- Joins the pitch and roll joints at the wrist of a massage robot.
- Datum: where the two axes cross at right angles; pitch along y, roll along z.
- Pitch drive: flange 55 mm, body 38 mm reaching 49 mm behind it, six M3 screws on a 49 mm circle. Its flange seats at y = 50, facing +y.
- Roll drive: flange 50 mm, body 38 mm reaching 52 mm behind, six M3 on a 44 mm circle. It seats at z = 72, facing +z.
- Both drives arrive complete and wired.
- The forearm turns from y = 55 outward, the tool from z = 88. Both gaps need a rubber band beside them.
- The leads between the drives must be reachable from the -y side, under a removable cap.
- Load: up to 19 N m about the pitch axis.
- Massage gel and disinfectant; 300 a year.

Two barrels crossing at right angles, hollow inside, suit a sand casting in A356 round one core. At 300 a year a pattern is enough.

The roll barrel is 58 mm across and the pitch barrel 65 mm. The cored wall is 4.5 mm. At 19 N m the roll barrel sees about 2 MPa, so casting sets the wall and strength does not.

Only the working faces are machined. Each drive gets a pocket 0.5 mm wider than its flange, a flat seat with six tapped M3 holes, and a 38.08 mm pilot bore that centres its body. The drives slide in from their output ends.

The barrels stop at y = 54 and z = 87, 1 mm short of the turning parts. Seats 7 mm wide, 62 and 56 mm across, take the rubber bands.

At the -y end the pitch barrel is cut off at 33°. That opens a wide mouth onto the leads, with a 59 mm bore and a groove for the cap's fingers.

The model, in build123d:

```python
"""Wrist housing."""

import math
from collections import namedtuple
from functools import cache
from build123d import *

FORE_LENGTH = 430
RUNNING_GAP = 1
Module = namedtuple("Module", "size motor tube flange_d flange ring nose_d nose bolt_circle bolts bolt_length can_d stator_d stator_bore stator rotor "
                              "bearing bearing_d bearing_w shaft_d shaft_bore tube_d tube_wall brake_d brake brake_circle brake_screw encoder_d encoder board_circle small "
                              "boss_d out_circle out_screw out_length dowel web setback")
SMALL = Module(11, 11, 11, 50, 2.5, 8, 36, 12, 44, 6, 20, 38, 34, 22, 15, 10, 6801, 21, 5, 12, 9, 8, 0.5, 37, 9, 31, 12, 37, 8.5, 31, 2, 28, 18, 3, 10, 2, 4, 2)
PITCHING = SMALL._replace(size=14, flange_d=55, nose_d=42, bolt_circle=49, boss_d=34, out_circle=25)  # the pitch joint bears the force of the massage: the small motor behind a larger reducer
BOLT = 3
LIP = 1
PRELOAD = 1
SEAT_RING = 13
SLIP = 0.04
CAST_WALL, STOCK, DRAFT = 4.5, 1.5, 1
CAP_SEAT_WALL = 3
GROOVE_W = 3
GROOVE_DEPTH = 0.9
FORE_D = 73
Hub = namedtuple("Hub", "module x d near far seat")
WRIST_HUB = Hub(PITCHING, FORE_LENGTH, 64, 55, 92, 50)
ROLL_D, ROLL_END, ROLL_SEAT = 58, 87, 72
PITCH_D, PITCH_END = 65, WRIST_HUB.near - RUNNING_GAP
MITRE_Y = -8.5
MITRE_ANGLE = 33
WRIST_CATCH = 15
BAND_W = 7
BAND_T = 1.75
BAND_SEATS = {4: FORE_D - 2 * BAND_T, 5: 62, 6: 56}  # diameters under the rubber bands
PITCH = {2: 0.4, 3: 0.5, 4: 0.7, 5: 0.8, 6: 1, 8: 1.25, 10: 1.5, 12: 1.75}
TAP_DRILL = {2: 1.6, 3: 2.5, 4: 3.3, 5: 4.2, 6: 5, 8: 6.8, 10: 8.5, 12: 10.2}


def round_angles(count, start=0.0):
    return [start + 2 * math.pi * k / count for k in range(count)]


def chamfered(points):
    """A closed outline in which each corner (r, z, c) is broken by c."""
    out = []
    for k, point in enumerate(points):
        if len(point) == 2:
            out.append(point)
            continue
        for other in (points[k - 1], points[(k + 1) % len(points)]):
            run = math.dist(point[:2], other[:2])
            out.append(tuple(point[i] + (other[i] - point[i]) * point[2] / run for i in (0, 1)))
    return out


def outline(points, plane=Plane.XZ):
    with BuildSketch(plane) as sketch:
        Polygon(*chamfered(points), align=None)
    return sketch.sketch


def rod(d, start, end, mode=Mode.ADD, at=Location(), spots=((0, 0),)):
    """Cylinders along the Z of at, between two levels."""
    with Locations(*[at * Pos(x, y, (start + end) / 2) for x, y in spots]):
        Cylinder(d / 2, abs(end - start), mode=mode)


def circle(d, count, start=0):
    return [(d / 2 * math.cos(a), d / 2 * math.sin(a)) for a in round_angles(count, math.radians(start))]


ALONG_Y = Rot(-90, 0, 0)
CUT = Mode.SUBTRACT
Holes = namedtuple("Holes", "at spots d depth how through head sink", defaults=("drill", True, None, None))


def drilled_depth(holes):
    return holes.depth + (0 if holes.through else {"drill": 0, "tap": 2 * PITCH.get(holes.d, 0), "ream": 1}[holes.how])


def drill_size(holes):
    return {"drill": holes.d, "tap": TAP_DRILL.get(holes.d), "ream": round(holes.d - (0.2 if holes.d < 13 else 0.5), 1)}[holes.how]


def drill(*groups):
    cutters = []
    for holes in groups:
        r, mouth, core = holes.d / 2, [(holes.d / 2, 0)], []
        if holes.head:
            mouth = [(holes.head[0] / 2, 0), (holes.head[0] / 2, -holes.head[1]), (r, -holes.head[1])]
        if holes.sink:
            mouth = [(holes.sink / 2, 0), (r, r - holes.sink / 2)]
        if drilled_depth(holes) > holes.depth:
            core = [(drill_size(holes) / 2, -holes.depth), (drill_size(holes) / 2, -drilled_depth(holes))]
        cutter = Solid.revolve(outline([(0, 0), *mouth, (r, -holes.depth), *core, (0, -drilled_depth(holes))]).face(), 360, Axis.Z)
        cutters += [cutter.moved(holes.at * Pos(x, y)) for x, y in holes.spots]
    add(cutters, mode=CUT)


def up(z):
    return Pos(0, 0, z)


def turn(profile, mode=Mode.ADD, at=Location()):
    """Revolves a half section (r, z) about the Z of at."""
    revolve(outline(profile, Plane(at * Plane.XZ.location)), Axis(at.position, Plane(at).z_dir), mode=mode)


def ring(outer, inner, start, end, mode=Mode.ADD, at=Location()):
    turn([(inner / 2, start), (outer / 2, start), (outer / 2, end), (inner / 2, end)], mode, at)


def roof(sketch, at, reach, lean=0):
    """The sketch drawn out to both sides of the XZ plane of at, falling away by the foundry's draft."""
    plane, fall = Plane(at), math.tan(math.radians(DRAFT + 0.2))
    halves = [Solid.extrude(sketch.face(), (plane.y_dir * side - (plane.z_dir - plane.x_dir * lean) * fall) * reach) for side in (1, -1)]
    return halves[0].fuse(halves[1])


def barrel_room(m, d, end, length):
    """Half section of the cored room in a barrel, from its seat, where stock is left for the pilot bore."""
    inner = m.can_d / 2 - STOCK
    return [(0, -length), (d / 2 - CAST_WALL, -length), (d / 2 - CAST_WALL, -SEAT_RING - 3), (inner, -SEAT_RING), (inner, end + 25), (0, end + 25)]


MITRE = Pos(0, MITRE_Y, 0) * Rot(90 + MITRE_ANGLE, 0, 0)


def beyond_mitre(lift=0):
    at = MITRE * Rot(0, 0, 90)
    return roof(outline([(-75, lift), (75, lift), (75, 70), (-75, 70)], Plane(at * Plane.XZ.location)), at, 40)


WRIST_CAP_AT = Rot(90, 0, 0)
Levels = namedtuple("Levels", "plate ring output wave front stator_top stator_bottom rotor rear bottom brake encoder")


def levels(m):
    """Where the parts of a module lie along its axis."""
    plate = 2 * m.flange
    front = plate - LIP - m.bearing_w
    stator_top = front - m.setback  # the end winding of a narrow stator stays clear behind the boss of the fixed bearing
    rear = stator_top - m.stator - 1 - m.bearing_w
    bottom = rear - PRELOAD - LIP
    return Levels(plate, plate + m.ring, plate + m.ring + m.nose, plate + 0.75 * m.ring + 2, front, stator_top, stator_top - m.stator,
                  stator_top - (m.stator + m.rotor) / 2, rear, bottom, bottom - m.brake, bottom - m.brake - m.encoder)


def bolt_spots(m):
    return circle(m.bolt_circle, m.bolts, 180 / m.bolts)


def seat_holes(m, seat):
    return [Holes(seat, bolt_spots(m), BOLT, m.bolt_length - levels(m).ring + 1, "tap", False)]


def seat_steps(m, end):
    """The bores of a module's seat, as diameter and floor; the last is the pilot of the motor can."""
    return [(m.flange_d + 0.5, 0)] * bool(end) + [(m.can_d + 2 * SLIP, -SEAT_RING - 1)]


def bore_steps(bores, top, at, lead=0.4):
    """Cuts stepped bores from top down, with a lead-in at the mouth of the last."""
    points, level = [(0, top)], top
    for k, (d, floor) in enumerate(bores):
        mouth = [(d / 2 + lead, level), (d / 2, level - lead)] if lead and k == len(bores) - 1 else [(d / 2, level)]
        points += [*mouth, (d / 2, floor)]
        level = floor
    turn([*points, (0, level)], CUT, at * Rot(0, 0, 170))


def cap_seat_d(d):
    return d - 2 * CAP_SEAT_WALL


def cap_seat(d, catch, floor, top, at):
    """The bore that takes a cap's fingers, and the groove that they catch in."""
    r = cap_seat_d(d) / 2
    turn([(0, top), (r, top), (r, catch), (r + GROOVE_DEPTH, catch), (r + GROOVE_DEPTH, catch - GROOVE_W), (r, catch - GROOVE_W), (r, floor), (0, floor)], CUT, at * Rot(0, 0, 175))


ROLL_SEAT_AT, PITCH_SEAT_AT = up(ROLL_SEAT), ALONG_Y * up(WRIST_HUB.seat)
WRIST_SEATS = ((ROLL_SEAT_AT, ROLL_END - ROLL_SEAT, ROLL_D, 6, SMALL), (PITCH_SEAT_AT, PITCH_END - WRIST_HUB.seat, PITCH_D, 5, PITCHING))
WRIST_CAP_LEVELS = (-WRIST_CATCH, -WRIST_CATCH - GROOVE_W - 1, 32)


@cache
def wrist_body():
    with BuildPart() as part:
        rod(ROLL_D, 0, ROLL_END, at=Rot(0, 0, 90))
        rod(PITCH_D, -40, PITCH_END, at=ALONG_Y * Rot(0, 0, 90))
        add(beyond_mitre(), mode=CUT)
    return part.part


@cache
def wrist_room():
    with BuildPart() as part:
        turn(barrel_room(SMALL, ROLL_D, WRIST_SEATS[0][1], ROLL_SEAT - 8), at=ROLL_SEAT_AT * Rot(0, 0, 80))
        turn(barrel_room(PITCHING, PITCH_D, WRIST_SEATS[1][1], WRIST_HUB.seat + 50), at=PITCH_SEAT_AT * Rot(0, 0, 80))
    return part.part


def wrist_holes():
    return [holes for seat, *_, m in WRIST_SEATS for holes in seat_holes(m, seat)]


with BuildPart() as part:
    add(wrist_body())
    add(wrist_room(), mode=CUT)
    for seat, end, d, joint, m in WRIST_SEATS:
        bore_steps(seat_steps(m, end), end, seat)
        ring(d + 4, BAND_SEATS[joint], end - BAND_W, end + 1, CUT, seat)
    cap_seat(PITCH_D, *WRIST_CAP_LEVELS, WRIST_CAP_AT)
    drill(*wrist_holes())

result = part.part
```
